Design the fixed pivot for a clamp lever that hangs below a frame.

- Above is an aluminium plate, 10 mm thick, with a 30.3 mm hole and four M4 threads on a 41 mm circle. The pivot is fitted from the top.
- The lever turns through 79 degrees on a bronze bush of 16 mm bore. Lever and bush flange together are 14 mm high, and their lower face is 75 mm below the plate's top.
- The lever keeps its rolled faces, so allow 1.5 mm of end play.
- A 30 mm washer with an M8 screw keeps the lever on from below.
- Worst side load at the lever: 2.3 kN, when one side of the clamp jams.
- 120 a year.

This is a cantilever loaded at its lower end, so it should be thick where it leaves the plate and slim only inside the bush. I turn it from C45: a 52 × 4 mm flange on top, a 30 mm body and a 15.95 mm journal.

At the plate's underside the load acts on about 57 mm, giving 131 N m and 49 MPa in the body. At the foot of the journal the stress is about 46 MPa. Both are low, which keeps the lever from leaning.

The journal is 15.5 mm long for a 14 mm lever. The washer therefore clamps against the stud's end and not against the bush, and the 1.5 mm of play stays however hard the screw is tightened. The flange hangs on the plate and carries the weight, so the four M4 screws only resist tilting, with about 1.8 kN on the worst one.

The model, in CadQuery:

```python
"""Lever stud. Hangs from its flange, whose underside is at z = 0."""

import cadquery as cq

PITCH = {3: 0.5, 4: 0.7, 5: 0.8, 6: 1, 8: 1.25, 10: 1.5, 12: 1.75, 16: 2, 20: 2.5}
CLEAR = {3: 3.4, 4: 4.5, 5: 5.5, 6: 6.6, 8: 9, 10: 11, 12: 13.5, 16: 17.5, 20: 22}
LEAD_IN = 0.5
PIN_PLAY = 0.05
PLATE_Z = 1832
LEVER_PLATE_T = 10
STUD_D = 30
STUD_FLANGE = 52
STUD_FLANGE_T = 4
STUD_CIRCLE = 41
JOURNAL_D = 16
BUSH_FLANGE_T = 2
LEVER_Z = 1769
LEVER_T = 12
LEVER_PLAY = 1.5  # over the lever, whose plate keeps its rolled faces
STUD_L = PLATE_Z + LEVER_PLATE_T - LEVER_Z - LEVER_T - LEVER_PLAY
JOURNAL_L = LEVER_T + BUSH_FLANGE_T + LEVER_PLAY


def tapped(part, size, depth):
    """A blind thread in the low end, drilled three pitches deeper."""
    drill = round(size - PITCH[size], 1)
    return part.faces("<Z").workplane().cboreHole(drill, size, depth, depth + 3 * PITCH[size])


r, end = (JOURNAL_D - PIN_PLAY) / 2, -STUD_L - JOURNAL_L
part = (
    cq.Workplane("XZ")
    .polyline([(0, STUD_FLANGE_T), (STUD_FLANGE / 2, STUD_FLANGE_T), (STUD_FLANGE / 2, 0), (STUD_D / 2, 0), (STUD_D / 2, -STUD_L),
               (r, -STUD_L), (r, end + LEAD_IN), (r - LEAD_IN, end), (0, end)])
    .close()
    .revolve(360, (0, 0, 0), (0, 1, 0))
    .faces(">Z").workplane()
    .polarArray(STUD_CIRCLE / 2, 45, 360, 4)
    .hole(CLEAR[4])
)

result = tapped(part, 8, 20)
```
